- Upper half of the rim round a drone's front left propeller, with the strut that carries the motor's lead to the hinge.
- Datum: rotor axis, in the plane of the upper spokes; x along the strut, z up.
- Fifteen carbon spokes, 0.8 mm, end at radius 53.6, every 22.5° from the strut.
- Blade tips sweep radius 50.2.
- Hub stub: underside z −1.1, ends at x 21, with two pegs 2.64 × 0.94 at x 18.4, y ±2.05, pressed into the strut with 0.04 mm of interference.
- Lower half-rim: 0.7 wide lands at radius 52, z −5.5, and at radius 57, z −2.2. Its leg, 16.4 wide, radius 55 to 63.8, needs a cap at 146.25°.
- Hinge leaf under z −2.2, 14.4 wide, two 1.6 × 5 screws at x 56.8, y ±5.
- Leads: 1.5 mm, and 0.5 mm near the hinge.
- Film strip, 3 wide and 0.25 thick, welded under the strut from x 11.6 to 51.8: it keeps the lead out of the propeller.
- Load: 1.2 N up at the rotor; the body bears on the top at x 56 to 59 with up to 20 N.
- Outdoors, in changing humidity; 500,000 a year.

Polypropylene is light and tough and takes up no water, so the rim keeps its size round the spokes. It is moulded over their ends, each held 2.8 mm deep in a rounded gusset.

The rim is a bell mouth of 0.72 mm skin, open below. Welded to the lower half by hot plate on both lands it becomes a closed tube. Both lands and the edge of the leg's cap are moulded 0.3 mm lower than they end up, at z −5.8 and −2.5, as stock to melt away: without it the rim would close too short or not fuse. The lower half's designer is asked to let its lands and the top edge of its leg grow as much upward. The lug's underside stays at z −2.2, where the hinge leaf bears, and the stock stops 0.2 mm short of the leaf on each side. Five ribs reach 1.1 mm past the inner land, down to z −6.9, and centre the two halves before welding. Their straight flank passes the land by 0.4 mm before the bevel begins; ribs that ended 0.3 mm higher would leave only 0.1 mm.

The strut is 2.8 mm deep, 6.6 mm wide where it takes the hub's pegs, and only 4 mm from x 29 outward, to block less air. A 1.6 mm channel from below takes the lead and leaves 1.2 mm walls.

Round the lug, where 20 N and the screws come in, the lip is solid for 17 mm to each side and runs out to its skin by 31 mm, without a sudden step. The leg's cap blends into the rim.

The part in build123d (millimetres):

```python
"""Left lip."""

import math
from functools import cache
from build123d import *

DRAFT = 1
CLEAR = 1.9
HEAD_ROOM = 3.3
RIM_R, DUCT_R, RIM_WALL = 57, 52, 0.72
RIM_TOP = 0.5
RIM_SEAM = -2.2
DUCT_SEAM = -5.5
SEAM_STEP = ((DUCT_R + 1.2, DUCT_SEAM), (DUCT_R + 3, RIM_SEAM))  # inside a rim, from the duct's level weld land up to the outer wall's
MELT = 0.3  # stock under the seams, which melts away in welding
SPOKES = 16
SPOKE_D = 0.8
SPOKE_FROM = 8.1
SPOKE_LENGTH = 45.5
SPOKE_BOSS_R = 50.8
SPOKE_PITCH = 360 / SPOKES
SPOKE_BOSS = 1.2
RIM_PILOTS, RIM_PILOT = [k * SPOKE_PITCH for k in (2, 4, 8, 12, 14)], (0.9, -6.9)  # ribs that centre the ring on the lip: thickness and foot
STRUT_SEAM, STRUT_WIDTHS, STRUT_TOP, CHANNEL, CHANNEL_TOP = 21, (4, 6.6), 0.6, (1.6, 2.4), -0.3  # CHANNEL: in the strut, in the lug
STRUT_PEG = (2.6, 0.9)
STRUT_PEG_AT = (18.4, 2.05)
LUG_FROM = 54.7
LUG_R = 59
LUG_WIDTH = 14.4
LUG_SCREW = (56.8, 5)
LUG_SPREAD = (17, 31)  # to each side of the lug the lip is solid, then runs out to its wall
LEGS = {1: 6.5 * SPOKE_PITCH, -1: 8.5 * SPOKE_PITCH}  # on the left and the right guard; with one guard mirrored onto the other they lie a spoke apart, so that they pass when folded
LEG_LENGTH, LEG_ROOT, LEG_TIP = 32.6, (16.4, 55, 63.8), (12, 57.6, 61.6)  # width, inner and outer radius
LEG_BLEND = 2.6
HUB_R = 10.1
HUB_UNDER = -1.1
UP = (Align.CENTER, Align.CENTER, Align.MIN)
CUT = Mode.SUBTRACT


def tan(degrees):
    return math.tan(math.radians(degrees))


def along(a, b, at):
    """The second coordinate of the line from a to b, where the first is at."""
    return a[1] + (b[1] - a[1]) * (at - a[0]) / (b[0] - a[0])


def symmetric(half):
    return [*half, *[(-x, y) for x, y in reversed(half) if x]]


def outline(points, radius=0, inset=0, plane=Plane.XY):
    """A face through points, with round corners."""
    turn = sum(a[0] * b[1] - b[0] * a[1] for a, b in zip(points, [*points[1:], points[0]]))
    with BuildSketch(plane) as sketch:
        Polygon(*(points if turn > 0 else points[::-1]), align=None)
        if inset:
            offset(amount=-inset, kind=Kind.INTERSECTION)
        if radius:
            fillet(sketch.vertices(), radius)
    return sketch.sketch.face()


def oblong(width, height, radius, plane=Plane.XY, at=(0, 0)):
    with BuildSketch(plane) as sketch:
        with Locations(at):
            RectangleRounded(width, height, radius) if radius else Rectangle(width, height)
    return sketch.sketch.face()


def level(z):
    return Plane.XY.offset(z)


def post(x, y, z0, z1, d, draft=DRAFT):
    """A round post that is d across at its free end z1, and grows toward z0."""
    root = d / 2 + abs(z1 - z0) * tan(draft)
    plane = Plane((x, y, z0), x_dir=(1, 0, 0), z_dir=(0, 0, z1 - z0))
    return Solid.make_cone(root, d / 2, abs(z1 - z0), plane) if draft else Solid.make_cylinder(d / 2, abs(z1 - z0), plane)


def block(x0, x1, y0, y1, z0, z1):
    return Solid.make_box(abs(x1 - x0), abs(y1 - y0), abs(z1 - z0), Plane((min(x0, x1), min(y0, y1), min(z0, z1))))


def tapered(face, length, draft=DRAFT):
    return Solid.extrude_taper(face if length > 0 else -face, face.normal_at() * length, draft)


def spokes(upper):
    """The angles of the spokes; above, the strut takes the first place."""
    return [k * SPOKE_PITCH for k in range(upper, SPOKES)]


@cache
def make_spoke():
    with BuildPart() as spoke:
        Cylinder(SPOKE_D / 2, SPOKE_LENGTH, align=UP)
    return spoke.part


def spoke_place(angle, z):
    return Rot(0, 0, angle) * Pos(SPOKE_FROM, 0, z) * Rot(0, 90, 0)


def leg_face(z, inset=0.0):
    """A level section of a leg, pointing along x."""
    width, inner, outer = (along((RIM_SEAM, a), (-LEG_LENGTH, b), z) for a, b in zip(LEG_ROOT, LEG_TIP))
    return oblong(outer - inner - 2 * inset, width - 2 * inset, 1.7 - inset, level(z), ((inner + outer) / 2, 0))


def leg_blend(leg, *rows):
    """Runs a leg's flanks into the rim. Each row is a height, the rim's radius there, the size of the blend, and how far it lies inside the flank."""
    sections = []
    for z, rim, size, inset in rows:
        half = along((RIM_SEAM, LEG_ROOT[0]), (-LEG_LENGTH, LEG_TIP[0]), min(z, RIM_SEAM)) / 2 - inset
        foot, crest = math.sqrt(rim ** 2 - (half + size) ** 2), math.sqrt(rim ** 2 - half ** 2) + size
        with BuildSketch(level(z)) as section:
            with BuildLine():
                arcs = [RadiusArc((foot, way * (half + size)), (crest, way * half), -way * 1.3 * size) for way in (1, -1)]
                Line(arcs[0] @ 1, arcs[1] @ 1)
                Polyline(arcs[0] @ 0, (foot - 0.3, half + size - 0.1), (foot - 0.3, 0.1 - half - size), arcs[1] @ 0)
            make_face()
        sections.append(section.sketch.face().outer_wire())
    return Rot(0, 0, leg) * Solid.make_loft(sections, True)


@cache
def lip_ring(inset=0.0):
    """The bell mouth, solid from its skin down to the stock under the seams; with inset, the room under it."""
    flare, nose, under = 7.0, 1.6, 2 if inset else MELT
    small = Vector(RIM_R - nose, RIM_TOP - nose)
    large = Vector(DUCT_R + flare, 0)
    large.Y = small.Y - math.sqrt((flare - nose) ** 2 - (large.X - small.X) ** 2)
    blend = small + (small - large).normalized() * (nose - inset)
    throat = large + Vector(-math.cos(0.02), math.sin(0.02)) * (flare - inset)
    with BuildPart() as ring:
        with BuildSketch(Plane.XZ):
            with BuildLine():
                RadiusArc(throat, blend, flare - inset)
                RadiusArc(blend, (RIM_R - inset, small.Y), nose - inset)
                Polyline((RIM_R - inset, small.Y), (RIM_R - inset, DUCT_SEAM - under), (throat.X, DUCT_SEAM - under), throat)
            make_face()
            if not inset:
                with Locations((0, -MELT)):
                    Polygon((RIM_R + 1, RIM_SEAM), *SEAM_STEP[::-1], (RIM_R + 1, DUCT_SEAM), align=None, mode=CUT)
        revolve(axis=Axis.Z)
    return ring.solid()


def turned(points):
    """A profile (radius, z), revolved about z."""
    return Solid.revolve(outline(points, plane=Plane.XZ), 360, Axis.Z)


def strut_face(z, start, end):
    narrow, wide = (w / 2 for w in STRUT_WIDTHS)
    rows = [(start, wide), (STRUT_SEAM + 1, wide), (STRUT_SEAM + 8, narrow), (end, narrow)] if end > STRUT_SEAM else [(start, wide), (end, wide)]
    return outline([*rows, *[(x, -y) for x, y in rows[::-1]]], plane=level(z))


def channel(start, end, width=CHANNEL[0]):
    depth = CHANNEL_TOP - DUCT_SEAM + 1
    section = symmetric([(width / 2, CHANNEL_TOP), (width / 2 + depth * tan(DRAFT), CHANNEL_TOP - depth)])
    return Solid.extrude(outline(section, plane=Plane.YZ.offset(start)), (end - start, 0, 0))


def strut_channel(start, end):
    """The way of the motor's lead; in the lug the antenna's lead joins it."""
    return [channel(start, end), channel(DUCT_R + 1, end, CHANNEL[1])]


def strut_pegs(press=0.0, end=RIM_SEAM - 1):
    """Two pegs under the hub's stub, and their slots in the strut."""
    length, width = (size + press for size in STRUT_PEG)
    return [Solid.extrude(oblong(length, width, 0.4, level(HUB_UNDER), (STRUT_PEG_AT[0], way * STRUT_PEG_AT[1])), (0, 0, end - HUB_UNDER)) for way in (1, -1)]


def strut_step():
    """The stub of the upper hub lies here."""
    return block(0, STRUT_SEAM + 0.05, -5, 5, HUB_UNDER - 0.05, 2)


def lug_screws():
    return [(LUG_SCREW[0], side * LUG_SCREW[1]) for side in (1, -1)]


def boss_bar(start, length, foot=-4.4):
    """The section of a spoke's gusset, drawn out along the spoke and a little downward."""
    half = SPOKE_BOSS + (0.15 - foot) * tan(4)
    with BuildPart() as bar:
        with BuildSketch(Plane(Vector(SPOKE_BOSS_R, 0, 0) + Vector(1, 0, -0.15) * start, x_dir=(0, 1, 0), z_dir=(1, 0, 0))):
            with BuildLine():
                top = ThreePointArc((-SPOKE_BOSS, 0.15), (0, SPOKE_BOSS), (SPOKE_BOSS, 0.15))
                Polyline(top @ 1, (half, foot), (-half, foot), top @ 0)
            make_face()
        extrude(amount=length, dir=(1, 0, -0.15))
    return bar.solid()


@cache
def spoke_boss():
    """A rounded gusset on the bell mouth, which holds one upper spoke."""
    with BuildPart() as boss:
        add(boss_bar(0, 4.9))
        add([boss_undercut(), lip_ring(RIM_WALL / 2)], mode=CUT)
    return boss.solid()


def boss_undercut():
    return turned([(40, -0.7), (SPOKE_BOSS_R - 0.1, -0.7), (DUCT_R + 0.3, -5), (DUCT_R + 0.3, -7), (40, -7)])


def rim_pilot():
    """Hangs from the lip into the ring, along its inner wall; the bevelled foot leads it in."""
    thickness, foot = RIM_PILOT
    inner, land = DUCT_R + RIM_WALL + 0.08, DUCT_SEAM - MELT
    profile = [(inner, land - 0.4), (inner + 0.4, foot), (inner + 1.2, foot), (inner + 1.4, RIM_SEAM + 0.6), (inner + 0.9, RIM_SEAM + 0.6), (inner - 0.3, DUCT_SEAM + 1), (inner - 0.3, land), (inner, land)]
    return Solid.extrude(outline(profile, plane=Plane.XZ.offset(-2)), (0, -4, 0)) & tapered(oblong(8, thickness, 0, level(foot), (inner, 0)), -foot, -DRAFT)


@cache
def make_lip(leg=None):
    """Upper half of a rim, with its strut; moulded over the ends of the upper spokes."""
    with BuildPart() as strut:
        extrude(strut_face(RIM_SEAM, HUB_R + 1.5, LUG_FROM + 0.3), STRUT_TOP - RIM_SEAM)
        chamfer([e for e in strut.edges().group_by(Axis.Z)[-1] if abs(e.center().Y) > 1], 0.5)
        add([strut_step(), *strut_pegs()], mode=CUT)
        add(tapered(oblong(1.2, STRUT_WIDTHS[0], 0, level(RIM_SEAM), (DUCT_R + 0.4, 0)), DUCT_SEAM + 0.4 - RIM_SEAM))
    with BuildPart() as lip:
        add(lip_ring())
        add(strut.part)
        if leg:
            loft([Rot(0, 0, leg) * Pos(0, 0, z - RIM_SEAM) * leg_face(RIM_SEAM, inset) for z, inset in ((RIM_SEAM - MELT, 0), (RIM_TOP - 0.8, 0.05), (RIM_TOP - 0.05, 0.7))], ruled=True)
            add(leg_blend(leg, (RIM_SEAM - MELT, RIM_R - 0.1, LEG_BLEND, 0.1), (RIM_TOP - 0.9, RIM_R - 0.3, LEG_BLEND, 0.16), (RIM_TOP - 0.15, RIM_R - 1.1, LEG_BLEND, 0.8)))
            extrude(Rot(0, 0, leg) * Pos(0, 0, -MELT) * leg_face(RIM_SEAM, RIM_WALL), 1.7 + MELT, mode=CUT)
        solid = outline(symmetric([(LUG_SPREAD[0], RIM_SEAM), (LUG_SPREAD[1], 0), (LUG_SPREAD[1], 2)]), plane=Plane.YZ.offset(30))
        add(lip_ring(RIM_WALL) - Solid.extrude(solid, (30, 0, 0)), mode=CUT)
        add(block(LUG_FROM, LUG_R, -LUG_WIDTH / 2 - 0.2, LUG_WIDTH / 2 + 0.2, RIM_SEAM - 1, RIM_SEAM), mode=CUT)  # no stock where the hinge's leaf bears
        extrude(oblong(LUG_R - LUG_FROM, LUG_WIDTH, 1.6, level(RIM_SEAM), ((LUG_R + LUG_FROM) / 2, 0)), RIM_TOP - RIM_SEAM)
        add([Rot(0, 0, a) * rim_pilot() for a in RIM_PILOTS])
        add(strut_channel(HUB_R, LUG_R + 1), mode=CUT)
        add([post(x, y, 2, RIM_TOP - 1.3, HEAD_ROOM - 0.1, 0) for x, y in lug_screws()], mode=CUT)
        add([post(x, y, 2, -3, CLEAR - 0.1, 0) for x, y in lug_screws()], mode=CUT)
        boss = spoke_boss() - spoke_place(0, 0) * make_spoke()
        add([Rot(0, 0, a) * boss for a in spokes(True)])
    return lip.part


result = make_lip(LEGS[1])
```
